Design the outer skin for the inner link of a robot finger. It hides the linkage, takes knocks and carries a replaceable rubber grip on the palm side, which sees about 10 N.

Datum: the knuckle axis, y toward the back of the hand, z along the finger. The metal frame inside is 12 mm wide. Its palm face lies at y = -2.7 and is a 3 mm web from z = 5.2 to 27. Its lever eye reaches back to y = 10.6 at z = -5.7. The skin has to go on over the linkage from the tip end, or from the knuckle end before the knuckle is joined.

The second joint's axis is at y 6.3, z 44.6, and the next link's root sweeps 5 mm from it. A 3 mm spring runs from y 8.8, z 3 to a hook that moves from y 8.6, z 39.7 to y 11.2, z 46.8. Fingers stand 19 mm apart. Behind the straight finger the palm's rim stands up to 0.4 mm above the knuckle axis. Just past the fist a fixed stop at the knuckle lands on the web's palm face, up to z = 7.3. We make 800 a year, indoors.

One closed sleeve has no seam to spring open in a knock, and printing it in PA12 needs no mould with a long core. It is 17 mm wide at the knuckle, which leaves 2 mm to the next finger.

The cavity is 12.3 mm wide, 0.15 mm clear of the frame on each side, with side walls of about 2 mm. The opening at the tip end reaches back to y = 10.74, 0.15 mm more than the lever eye needs when the sleeve slides on from the knuckle end. Behind it stands an end wall with a round notch to y = 13.2, where the spring swings out as the finger folds. The end is rounded at 4.2 mm about the second joint, 0.8 mm inside the next link's sweep.

The cavity's back corners have radii of 3 mm, which leave 12.18 mm where the lever eye is 12 mm wide. Radii of 3.5 mm would leave 11.95 mm, and jam it by 0.05 mm. The 3 mm radii keep about 1 mm of wall outside them at the tip end, where smaller ones would thin it further. On the palm side the grip bed ends at y = -3.7, which leaves 1 mm of wall at the cavity's corners; only the last 0.5 mm of the sleeve's rounded ends is thinner there. A bed that ended at y = -3.4 would leave 0.7 mm, too little for knocks. The grip's designer is asked to end its sides at y = -3.7 too, 0.3 mm short of the -3.4 they have now.

One countersunk M2 screw at z = 20 holds the sleeve to the frame's web. It sits in the 0.6 mm deep bed of the rubber grip, which covers it.

The part in FreeCAD (millimetres):

```python
"""Finger cover."""

import math
import FreeCAD as App
import Part
from FreeCAD import Vector

GAP = 0.15  # round printed pieces
PAD_SINK = 0.6
INNER_L, INNER_ANGLE = 45, 82
CRANK_R, CRANK_ANGLE = 10, -35  # the lever is long with the finger straight, where the tip asks the most; in the fist its eye stands out behind the cover
FRAME_W = 12
FRAME_FRONT = -2.7
CRANK_EYE_R = 2.4
KEYHOLE_R, KEYHOLE_Y = 1.8, 11.4  # the spring's notch in the cover's end wall
COVER_SCREW = (-4.25, 20)  # y, z, under the pad
COVER_ROWS = ((-1, 17, -5, 15, 4, 3.2), (16, 17, -5, 15.2, 4, 3.2), (32, 16.6, -5, 15, 4, 3), (50, 16, -4.5, 14, 4, 2.8))  # z, width, front, back, fullness front and back
INNER_PAD_Z, INNER_PAD_Y = (11.5, 29.5), -3.7  # leaves 1 mm of wall at the cavity's palm-side corners


def polar(radius, angle):
    return radius * complex(math.cos(math.radians(angle)), math.sin(math.radians(angle)))


def heading(point):
    return math.degrees(math.atan2(point.imag, point.real))


def pair(point):
    return point.real, point.imag


JOINT = polar(INNER_L, INNER_ANGLE)
CRANK = polar(CRANK_R, CRANK_ANGLE)


def belt(*wheels):
    """Tangents and arcs anticlockwise round circles (u, v, radius); a negative radius is a hollow."""
    runs = []
    following_wheels = wheels[1:] + wheels[:1]
    for (u0, v0, r0), (u1, v1, r1) in zip(wheels, following_wheels):
        span = complex(u1 - u0, v1 - v0)
        way = heading(span) - math.degrees(math.asin((r1 - r0) / abs(span)))
        runs.append((complex(u0, v0) + polar(r0, way - 90), complex(u1, v1) + polar(r1, way - 90), way))
    edges = []
    for (start, end, way), (u, v, r), following in zip(runs, following_wheels, runs[1:] + runs[:1]):
        edges.append(Part.LineSegment(Vector(*pair(start), 0), Vector(*pair(end), 0)).toShape())
        if abs(following[0] - end) > 1e-6:
            turn = (following[2] - way) % 360 - (360 if r < 0 else 0)
            middle = complex(u, v) + polar(r, way - 90 + turn / 2)
            edges.append(Part.Arc(Vector(*pair(end), 0), Vector(*pair(middle), 0), Vector(*pair(following[0]), 0)).toShape())
    return Part.Face(Part.Wire(edges))


def across(face, width):
    """Extrudes a face drawn in y, z."""
    face.Placement = App.Placement(Vector(-width / 2, 0, 0), App.Rotation(Vector(1, 1, 1), 120))
    return face.extrude(Vector(width, 0, 0))


Y = Vector(0, 1, 0)


def countersunk(at, way, size, depth, above):
    """Seat and clearance hole of an ISO 10642 screw whose head lies at this point."""
    head, clear = 2.24 * size, size + 0.2
    mouth = (head - clear) / 2
    seat = Part.makeCone(head / 2, clear / 2, mouth, at, way)
    bore = Part.makeCylinder(clear / 2, depth - mouth, at + way * mouth, way)
    access = Part.makeCylinder((head + 0.2) / 2, above, at - way * above, way)
    return seat.fuse(bore).fuse(access)


def row_at(rows, z):
    """The sizes at z, on smooth curves that never overshoot the rows."""
    k = sum(r[0] <= z for r in rows[1:-1])
    step = rows[k + 1][0] - rows[k][0]
    t, sizes = (z - rows[k][0]) / step, []
    for i in range(1, len(rows[0])):
        rates = [(b[i] - a[i]) / (b[0] - a[0]) for a, b in zip(rows, rows[1:])]
        slopes = [rates[0], *(2 * p * q / (p + q) if p * q > 0 else 0 for p, q in zip(rates, rates[1:])), rates[-1]]
        sizes.append((1 + 2 * t) * (1 - t) ** 2 * rows[k][i] + t * t * (3 - 2 * t) * rows[k + 1][i] + step * t * (1 - t) * ((1 - t) * slopes[k] - t * slopes[k + 1]))
    return sizes


def evenly(items, count, distance):
    """count + 1 tuples at equal steps along a fine run of tuples."""
    run = [0]
    for a, b in zip(items, items[1:]):
        run.append(run[-1] + distance(a, b))
    picked = []
    for s in (run[-1] * k / count for k in range(count + 1)):
        i = min(sum(r <= s for r in run), len(run) - 1)
        t = (s - run[i - 1]) / (run[i] - run[i - 1])
        picked.append(tuple(a + (b - a) * t for a, b in zip(items[i - 1], items[i])))
    return picked


def ring(z, left, right, front, back, *fullness):
    """A closed section of four superelliptic quarters."""
    x, y = (left + right) / 2, (front + back) / 2
    points = []
    for quarter, n in enumerate(fullness):
        fine = []
        for k in range(91):
            c, s = pair(polar(1, 90 + 90 * quarter + k))
            r = (abs(c) ** n + abs(s) ** n) ** (-1 / n)
            fine.append((x + r * c * (right - x), y + r * s * (back - y), z))
        points += evenly(fine, 5, math.dist)[:-1]
    curve = Part.BSplineCurve()
    curve.interpolate(Points=[Vector(*p) for p in points], PeriodicFlag=True, Parameters=[float(k) for k in range(len(points) + 1)])
    return Part.Wire([curve.toShape()])


def skin(rows, inset=0.0):
    """The loft through the rows, or the one that lies inset under it."""
    rows = [(z, -w / 2, w / 2, front, back, m, n, n, m) for z, w, front, back, n, m in rows]
    low, high = rows[0][0], rows[-1][0]
    fine = []
    for k in range(201):
        z = low + (high - low) * (1 - math.cos(math.pi * k / 200)) / 2
        sizes, ahead = row_at(rows, z), row_at(rows, z + 0.01)
        edges = [sizes[i] + (-1) ** i * inset * math.hypot(1, (ahead[i] - sizes[i]) / 0.01) for i in range(4)]
        fine.append((z, *edges, *sizes[4:]))
    stations = evenly(fine, 2 * len(rows), lambda a, b: math.hypot(b[0] - a[0], max(abs(p - q) for p, q in zip(a[1:5], b[1:5]))))
    return Part.makeLoft([ring(*s) for s in stations], True, False, False, 8)


def soften(body, radius):
    """Rounds the edges in which cut faces meet the skin."""
    outside = max(body.Faces, key=lambda face: face.Area)
    cut_edges = [edge for face in body.Faces if type(face.Surface) is not type(outside.Surface) for edge in face.Edges]
    return body.makeFillet(radius, [edge for edge in outside.Edges if any(edge.isSame(other) for other in cut_edges)])


def recess(zone, layer):
    """All that lies in a zone above a pad's bed; layer(inset) gives the limb's skin."""
    return zone.cut(layer(PAD_SINK))


def cover_skin(inset=0.0):
    return skin(COVER_ROWS, inset)


def band_zone(z0, z1, y0, y1):
    """The region of a pad that is outlined from the side."""
    corners = [Vector(-20, z0 - 0.3, 0), Vector(y0, z0, 0), Vector(y1, z1, 0), Vector(-20, z1 + 0.3, 0)]
    zone = across(Part.Face(Part.makePolygon(corners + corners[:1])), 40)
    inner = [e for e in zone.Edges if abs(e.CenterOfMass.x) < 1 and e.CenterOfMass.y > min(y0, y1) - 0.1]
    return zone.makeFillet(4, inner)


def inner_pad_zone():
    return band_zone(*INNER_PAD_Z, INNER_PAD_Y, INNER_PAD_Y)


def make_finger_cover():
    y, z = pair(JOINT)
    half, front = FRAME_W / 2 + GAP, FRAME_FRONT
    side = belt((-7, 10, 0), (-4.5, 7.5, -2.5), (4, 4, 3), (12, 5, 4), (16, z + 1, 0), (y, z, 4.2), (-0.9, 34, -3), (-7, 31, 0))
    cover = cover_skin().common(across(side, 30))
    cover = soften(cover, 0.9)

    room = Part.makeBox(2 * half, 13 - front, z + 1, Vector(-half, front, -2))
    room = room.makeFillet(3, [e for e in room.Edges if e.BoundBox.ZLength > 1 and e.CenterOfMass.y > 12.9])  # its back corners pass the lever eye
    top = Part.makeBox(2 * half, CRANK.real + CRANK_EYE_R + GAP - front, 7, Vector(-half, front, z - 1))
    cover = cover.cut(room.fuse(top).removeSplitter())

    keyhole = belt((0, y, KEYHOLE_R), (0, KEYHOLE_Y, KEYHOLE_R))
    keyhole.translate(Vector(0, 0, z - 8))
    cover = cover.cut(keyhole.extrude(Vector(0, 0, 14)))

    cover = cover.cut(recess(inner_pad_zone(), cover_skin))
    return cover.cut(countersunk(Vector(0, *COVER_SCREW), Y, 2, 3, above=2))


result = make_finger_cover()
Part.show(result)
```
